A watch clasp is released by pinching two buttons. Each button belongs to a flat slider that also holds the catch; please design one slider that serves both sides, turned by 180°. That makes 120,000 a year.

Datum: centre of the guide, y toward the far side, z up. The guide is 1.2 mm high, and the sliders leave it through slots of 5.8 × 1.2 mm in walls whose outer faces are at y = ±9.9. A stud stands 0.25 mm off centre in x: neck 1.3 mm, domed head 2.2 mm above the sliders. It enters from below and must push the catch aside.

Springs, 1.1 mm in diameter and 6.2 mm long as fitted, lie between the two sliders and push the buttons outward. A fixed stop at y = -7.4 to -5.9, x = -2.6 to -1.2 must limit the stroke to 0.8 mm. Under full pull the stud's head bears up to 47 N on each slider. Wet, salty, touched by fingers.

If the spring pushes the button out, the catch must close in the same direction. So an arm 1.25 mm wide passes beside the stud, and a hook returns behind it, with its edge 0.7 mm past the centre. At rest the hook lies 0.4 mm under the head; pressed 0.8 mm, it clears the head by 0.4 mm.

The plate is 1.0 mm 316 sheet, 5.6 mm wide, blanked in one stroke. The outline lets two plates nest when one is turned round. Each has a pocket 1.3 mm wide for one spring, which presses on the end of the other plate's hook.

A side notch 2.3 mm long fits over the 1.5 mm stop and gives the 0.8 mm stroke. The button stands 1.6 mm proud of the wall, so it is still 0.8 mm proud when pressed. Its end is crowned, with rounded corners for the finger.

Under the hook a steep ramp, 25° off the stud's axis, is ground smooth, so that the dome moves it aside without jamming when dry.

The model, in CadQuery:

```python
"""Push plate."""

from math import radians, tan
import cadquery as cq

PLAY = 0.1
PLATE_W, PLATE_T = 5.6, 1.0
BUTTON_Y, BUTTON_CROWN, BUTTON_R = 11.5, 0.3, 1.2
STROKE, ARM_X, HOOK_Y0, HOOK_Y1 = 0.8, 1.55, 0.7, 2.9
RAMP_X, RAMP_H, RAMP_SLOPE, NOTCH_X = 1.35, 0.75, 25, 1.0             # lead-in under the hook; stop notch
SPRING_L = 6.2
SPRING_X = 0.9
SPRING_SLOT = 1.3
TAB_Y = 5.9
TAB_W = 1.5


def plate_body():
    """Button at -y; the arm passes the stud, and the hook holds it from the far side."""
    x, front, pocket = PLATE_W / 2, -HOOK_Y1 - 2 * STROKE, -HOOK_Y1 - SPRING_L
    notch, left, right = -TAB_Y - TAB_W - STROKE, SPRING_X - SPRING_SLOT / 2, SPRING_X + SPRING_SLOT / 2
    tips = [(-x, BUTTON_CROWN - BUTTON_Y), (x, BUTTON_CROWN - BUTTON_Y)]
    corners = cq.selectors.BoxSelector((-PLATE_W, pocket - PLAY, -PLATE_T), (PLATE_W, HOOK_Y1 + PLAY, PLATE_T))
    return (
        cq.Workplane("XY", origin=(0, 0, -PLATE_T / 2))
        .moveTo(*tips[0])
        .threePointArc((0, -BUTTON_Y), tips[1])
        .polyline([(x, front), (right, front), (right, pocket), (left, pocket), (left, front), (-ARM_X, front),
                   (-ARM_X, HOOK_Y0), (ARM_X - PLAY, HOOK_Y0), (ARM_X - PLAY, HOOK_Y1), (-x, HOOK_Y1),
                   (-x, -TAB_Y), (-NOTCH_X, -TAB_Y), (-NOTCH_X, notch), (-x, notch)], includeCurrent=True)
        .close()
        .extrude(PLATE_T)
        .edges("|Z").edges(corners).fillet(0.2 * PLATE_T)
        .edges("|Z").edges("<Y").fillet(BUTTON_R)
    )


# ramp under the hook
ramp = (
    cq.Workplane("YZ", origin=(-RAMP_X, 0, 0))
    .polyline([(HOOK_Y0, -PLATE_T / 2),
               (HOOK_Y0 + RAMP_H * tan(radians(RAMP_SLOPE)), -PLATE_T / 2),
               (HOOK_Y0, RAMP_H - PLATE_T / 2)])
    .close()
    .extrude(2 * ARM_X)
)

result = plate_body().cut(ramp)
```
